- Purpose: reach out from a swinging yoke and back up the foot of a sliding finger bar in a hand trainer.
- Axes: x outward from the swing axis, y toward the back of the hand, z = 0 on the yoke's underside.
- Yoke: 2 mm aluminium, from x = -15 to 15, with its back face at y = 45 and a 4 mm outside radius at the lower corner.
- The bar's back slides on the plane y = 45. Its running surface is at z = 11.5, and its middle travels from x = 45 to 65.
- A guide strip and its packing are riveted on in front, with 3.2 mm rivets at x = 29 and 80, z = 8.
- Load along y, either way: 19 N at x = 65, or 33 N at x = 45.
- The free end is close to the patient's fingers.
- Used indoors, with damp hands. Quantity: 60 a year.

The load is sideways, 50 mm beyond the yoke's edge. An upright strip 1.5 mm thick and 13.5 mm tall would give by 19 x 50³ / (3 x 69,000 x 3.8) = 3 mm, and the bar would feel loose. Folding a level leg under it, 15 mm wide, puts metal in the load's direction, and that leg alone cuts the bend to about 0.03 mm, twist aside. So the arm is an angle, 15 x 15 x 1.5 mm.

It wraps the yoke's lower corner. Two rivets hold the level leg, 17 mm apart, and the outer one takes up to 33 x 53.5 / 17 = 104 N. The upright leg's front face is the slide, and it rises to z = 13.5, above the running surface. The arm ends at x = 87, past the outer guide rivet.

5052-H32 is laser cut and bent once. The holes lie near the bend, so they are drilled after it. Both free corners are well rounded, 7 and 11 mm, for the fingers' sake.

CAD program (FreeCAD, mm):

```python
"""Lower arm."""

from math import cos, radians
import FreeCAD as App
import Part
from FreeCAD import Vector

THIN = 1.5
RIVET_HOLE = 3.3
YOKE_W = 30
YOKE_BACK = 45
ARM = 15  # both legs, measured outside
ARM_BACK = YOKE_BACK + THIN
ARM_RIVETS = [(x, ARM_BACK - ARM + 5) for x in (-8.5, 8.5)]
LOWER_ARM_END = 87
GUIDE_W, GUIDE_Z = 14, 8  # the guide strip's width, and the height of its middle above the level leg
KEEPER_RIVETS = (29, 80)


def arm_section(way):
    """An angle that lies round the yoke's lower (1) or upper (-1) corner."""
    def point(y, z):
        return Vector(-YOKE_W / 2, y, way * z)

    edge, heel, top = ARM_BACK - ARM, YOKE_BACK - THIN, ARM - THIN
    inner = THIN * cos(radians(45))
    outer = 2 * inner
    return Part.Face(Part.Wire([
        Part.LineSegment(point(edge, -THIN), point(heel, -THIN)).toShape(),
        Part.Arc(point(heel, -THIN), point(heel + outer, THIN - outer), point(ARM_BACK, THIN)).toShape(),
        Part.LineSegment(point(ARM_BACK, THIN), point(ARM_BACK, top)).toShape(),
        Part.LineSegment(point(ARM_BACK, top), point(YOKE_BACK, top)).toShape(),
        Part.LineSegment(point(YOKE_BACK, top), point(YOKE_BACK, THIN)).toShape(),
        Part.Arc(point(YOKE_BACK, THIN), point(heel + inner, THIN - inner), point(heel, 0)).toShape(),
        Part.LineSegment(point(heel, 0), point(edge, 0)).toShape(),
        Part.LineSegment(point(edge, 0), point(edge, -THIN)).toShape(),
    ]))


def edges_at(shape, middle):
    """The edges whose centre is at middle."""
    return [e for e in shape.Edges if e.CenterOfMass.distanceToPoint(middle) < 1e-3]


arm = arm_section(1).extrude(Vector(LOWER_ARM_END + YOKE_W / 2, 0, 0))

# round the free corners of the upright leg and the level leg
arm = arm.makeFillet(GUIDE_W / 2, edges_at(arm, Vector(LOWER_ARM_END, YOKE_BACK + THIN / 2, ARM - THIN)))
arm = arm.makeFillet(ARM - 4, edges_at(arm, Vector(LOWER_ARM_END, ARM_BACK - ARM, -THIN / 2)))

holes = [Part.makeCylinder(RIVET_HOLE / 2, 3 * THIN, Vector(x, y, -2 * THIN)) for x, y in ARM_RIVETS]
holes += [Part.makeCylinder(RIVET_HOLE / 2, 3 * THIN, Vector(x, YOKE_BACK - THIN, GUIDE_Z), Vector(0, 1, 0)) for x in KEEPER_RIVETS]
arm = arm.cut(holes)

result = arm
Part.show(result)
```
